- Carries a sliding counterweight that eases the lifting of a stencil frame. One per machine, 600 a year.
- Distances count from the hinge axis, along the part.
- Held in a 10 mm reamed blind bore, from 12 to 32 mm. An M4 screw pinches it from the side at 26 mm.
- The weight is 0.36 kg and 52 mm long, with a 10.2 mm bore. It slides to any position and is pinched by an M6 screw.
- Leaning 38.5 degrees from upright, with the weight right at the end, the two must give at least 0.5 N m.
- Nothing may reach beyond 250 mm, or it comes too near the bench when the clamp opens.
- Someone will knock the free end: 50 N, without a lasting bend.

Moment sets the length. A rod that ends 239 mm from the hinge puts the weight's centre at 213. With its own 0.14 kg that gives (0.36 × 0.213 + 0.14 × 0.125) × 9.81 × sin 38.5° = 0.58 N m, and it stays inside the 250 mm limit. The rod is therefore 227 long.

Its diameter follows the two bores: 10 mm. A 50 N knock at the end acts 207 mm from the mouth of the block, and 10,350 / 97 = 107 MPa is far below what C45 bright bar takes.

Only the lowest 21 mm are reduced, to 9.96, so that the rod slips into its reamed bore. The rest stays at 10 for the weight. Neither end has a flat or groove, so the weight can be set anywhere and turned to bring its screw to hand.

Both ends are chamfered 0.5. The sliding length is chrome plated, against rust and wear from the weight.

The model, in CadQuery:

```python
"""Rod. z = 0 is its lower end, 12 mm from the hinge axis."""

import cadquery as cq

EDGE = 0.5  # usual chamfer
PLAY = 0.04  # running and slip fits, off the shaft
ROD_D = 10
ROD_L = 227
ROD_SEAT_L = 21

rod = (
    cq.Workplane("XY")
    .circle((ROD_D - PLAY) / 2)
    .extrude(ROD_SEAT_L)
    .faces(">Z")
    .workplane()
    .circle(ROD_D / 2)
    .extrude(ROD_L - ROD_SEAT_L)
    .faces("<Z or >Z")
    .edges()
    .chamfer(EDGE)
)

result = rod
```
